A drone's battery plugs into a panel connector that must stay dry at IP45. The connector needs sealing in two places, if possible with the same part.

- The connector's body and the battery's plug are both 10 × 24 mm.
- The connector's flange is 15 mm wide. Its two screws are 34 mm apart on the long axis, with head recesses 4.8 mm across.
- Behind the flange, a recess 15 × 29.3 mm leaves 0.8 mm to the wall.
- In front, the plugged-in battery's end face stops 0.7 mm from the flange.
- The front seal meets a new battery at every swap and must not push it out.
- There are two connectors in each aircraft, so 80,000 seals a year.

The two gaps are 0.8 and 0.7 mm, close enough for one thickness. Self-adhesive closed-cell foam of 1.2 mm is squeezed by 0.4 mm behind the flange and 0.5 mm in front. Foam this soft adds little force against the battery, and the adhesive keeps the front seal in place at each swap.

The outline is 15 × 29 mm. It fills the flange's width, drops into the rear recess, and ends just short of the screw heads' recesses, which begin 14.6 mm from the middle. The window is 10.6 × 24.6 mm and leaves 0.3 mm round body and plug. That gives a band 2.2 mm wide all round. A steel-rule die cuts it from sheet.

CAD program (OpenSCAD, mm):

```openscad
// Socket seal. One lies behind a pack socket's flange, and one on it against the pack

$fn = 96;

PLAY = 0.3;
GASKET_T = 1.2;
CONTACT = [10, 24];
CONTACT_SEAL = [15, 29];
SOCKET_WINDOW = [CONTACT[0] + 2 * PLAY, CONTACT[1] + 2 * PLAY];

eps = 0.01;

module slab(size, height, corner) {
    linear_extrude(height)
        offset(r = corner)
            square([size[0] - 2 * corner, size[1] - 2 * corner], center = true);
}

difference() {
    slab(CONTACT_SEAL, GASKET_T, 2);
    translate([0, 0, -eps])
        slab(SOCKET_WINDOW, GASKET_T + 2 * eps, 1);
}
```
